This is the flexible body of a vacuum suction cup. It seals on panels and passes their weight to a metal plate inside it. Heights are from the sealing plane.

- Seal on a 60 mm circle; at most 70 mm across.
- Plate: boss 15 mm across from 6 to 16 mm; flange 32 mm across from 10 to 12 mm, with six 4 mm holes on a 24 mm circle. The boss's ends and bore must stay clean.
- A flat 20 mm washer is clamped on the boss at 16 mm; seal under it.
- Air leaves through the boss. No metal may touch flat work.
- Pull 125 N at 0.6 bar vacuum; 62.5 N sideways; 7 N m of twist against the plate when it is unscrewed.
- Accept 5 degrees of tilt.
- Mineral oil, 0 to 60 °C.
- Moulds open in one straight line.
- 20,000 a year.

Nitrile of 55 Shore A withstands the oil and is soft enough to seal. It is compression moulded round the plate, which bonds and keys it through the six holes.

The roof sits at 5 mm, 1 mm below the boss, so rubber lands on the work before metal does. Tilt of 5 degrees needs 4.4 mm at the roof's far edge, which fits that depth. The skirt thins from 2.9 mm at the root to 1.7 mm at the lip.

Six grooves, 0.8 mm deep, keep a 52 mm circle open to the bore once the roof has landed: 127 N at 0.6 bar.

The hub is 37.5 mm across and covers the flange's rim by 2.75 mm. Recesses 17 mm across let the mould close round each end of the boss. A ridge 0.7 mm high seals under the washer. The rim is widest 1.05 mm above the sealing edge; the mould parts there, which keeps flash off the lip.

The part in OpenSCAD (millimetres):

```openscad
// Cup.

$fn = 96;

SEAL_D = 60;
RIM_D = 62.1;
CUP_H = 16;
HUB_D = 37.5;
HUB_R = 3;  // top edge, and blend into the skirt
CONE_ANGLE = 30;
BAND_W = 2.5;  // steeper band round the rim, at 45 degrees
BEAD_Z = 11.75;
BEADS = 2;  // fine twin bead round the hub
BEAD_PITCH = 0.3;
BEAD_R = 0.1;
STROKE = 5;  // depth of the cavity
ROOF_D = 40.5;
LIP_W = 1.2;  // inner bevel of the lip, at 45 degrees
LIP_LAND = 0.25;  // flat of the sealing edge
GROOVES = 6;  // keep roof and skirt open to the bore when they lie on the work
GROOVE_W = 2;
GROOVE_DEPTH = 0.8;
GROOVE_END_D = 52;  // they fade out on the skirt: this circle gives 127 N
SHUT_OFF_D = 17;  // rings where the mould closes round the boss
SHUT_OFF_DEPTH = 2;  // this deep from each of its ends
SHUT_OFF_LEAD = 0.3;  // the rings' lead-in, which ends the rubber in a fillet on the boss
RIDGE_W = 1.2;  // seals under the washer, which squeezes the rubber over the flange 15%
RIDGE_H = 0.7;
RIDGE_R = 0.5;
RIM_Z = (RIM_D - SEAL_D) / 2;
PLATE_D = 32;
PLATE_T = 2;
PLATE_H = 10;  // length of the boss, which ends 1 short of the roof
BOSS_D = 15;  // the washer seats on the boss
BOSS_FILLET = 1;
PLATE_EDGE_R = 0.5;
KEYS = 6;  // holes that the rubber keys through
KEY_D = 4;
KEY_CIRCLE = 24;
PLATE_Z = CUP_H - PLATE_H;
FLANGE_Z = (PLATE_H - PLATE_T) / 2;

eps = 0.01;

// Points of an arc from angle a to angle b.
function arc(centre, r, a, b, steps = 12) =
    [for (i = [0:steps]) let (t = a + (b - a) * i / steps) centre + r * [cos(t), sin(t)]];

// Flange and boss in full section: the room that the plate takes in the rubber.
module plate_section() {
    offset(r = PLATE_EDGE_R, $fn = 48) offset(delta = -PLATE_EDGE_R)
        offset(r = -BOSS_FILLET, $fn = 48) offset(delta = BOSS_FILLET) {
            translate([-BOSS_D / 2, 0]) square([BOSS_D, PLATE_H]);
            translate([-PLATE_D / 2, FLANGE_Z]) square([PLATE_D, PLATE_T]);
        }
}

// The rubber that fills the key holes of the flange.
module keys() {
    for (i = [0:KEYS - 1])
        rotate(i * 360 / KEYS)
            translate([KEY_CIRCLE / 2, 0, PLATE_Z + FLANGE_Z - eps])
                cylinder(d = KEY_D, h = PLATE_T + 2 * eps);
}

// One groove, along Y: level across the roof, then fading out on the inner cone.
module roof_groove() {
    slope = (STROKE - LIP_W) / (SEAL_D / 2 - LIP_LAND - LIP_W - ROOF_D / 2);
    end_z = STROKE - slope * (GROOVE_END_D - ROOF_D) / 2;
    floor_z = STROKE + GROOVE_DEPTH;
    rotate([90, 0, 90])
        linear_extrude(GROOVE_W, center = true)
            polygon([[BOSS_D / 2, 0], [GROOVE_END_D / 2, 0], [GROOVE_END_D / 2, end_z],
                     [ROOF_D / 2, floor_z], [BOSS_D / 2, floor_z]]);
}

// Half section of hub, skirt and lip as the mould shapes them, before the plate's room is taken out.
module cup_section() {
    edge_r = SEAL_D / 2 - LIP_LAND;
    ring_r = SHUT_OFF_D / 2;
    boss_r = BOSS_D / 2;
    lead = SHUT_OFF_LEAD;
    band_r = RIM_D / 2 - BAND_W;
    band_z = RIM_Z + BAND_W;
    root_z = band_z + (band_r - HUB_D / 2) * tan(CONE_ANGLE);
    low_z = PLATE_Z + SHUT_OFF_DEPTH;
    high_z = CUP_H - SHUT_OFF_DEPTH;
    blend_z = root_z + HUB_R * tan((90 - CONE_ANGLE) / 2);
    ridge_z = CUP_H + RIDGE_H - RIDGE_R;

    polygon(concat(
        [[0, low_z - 2 * lead], [boss_r - lead, low_z - 2 * lead], [boss_r + lead, low_z]],  // lower lead-in
        [[ring_r, low_z], [ring_r, STROKE]],  // lower shut-off
        [[ROOF_D / 2, STROKE], [edge_r - LIP_W, LIP_W], [edge_r, 0]],  // cavity
        [[SEAL_D / 2, 0], [RIM_D / 2, RIM_Z], [band_r, band_z]],  // lip and rim band
        arc([HUB_D / 2 + HUB_R, blend_z], HUB_R, 270 - CONE_ANGLE, 180),  // cone and hub
        arc([HUB_D / 2 - HUB_R, CUP_H - HUB_R], HUB_R, 0, 90, 16),
        [[ring_r + RIDGE_W, CUP_H]],  // ridge
        arc([ring_r + RIDGE_W - RIDGE_R, ridge_z], RIDGE_R, 0, 90),
        arc([ring_r + RIDGE_R, ridge_z], RIDGE_R, 90, 180),
        [[ring_r, high_z]],  // upper shut-off, and room for the ridge to bulge
        [[boss_r + lead, high_z], [boss_r - lead, high_z + 2 * lead], [0, high_z + 2 * lead]]  // upper lead-in
    ));
    for (i = [0:BEADS - 1])
        translate([HUB_D / 2, BEAD_Z + (i - (BEADS - 1) / 2) * BEAD_PITCH])
            circle(BEAD_R, $fn = 24);
}

module cup() {
    difference() {
        rotate_extrude()
            difference() {
                cup_section();
                translate([0, PLATE_Z]) plate_section();
            }
        for (i = [0:GROOVES - 1])
            rotate(i * 360 / GROOVES) roof_groove();
    }
    keys();
}

cup();
```
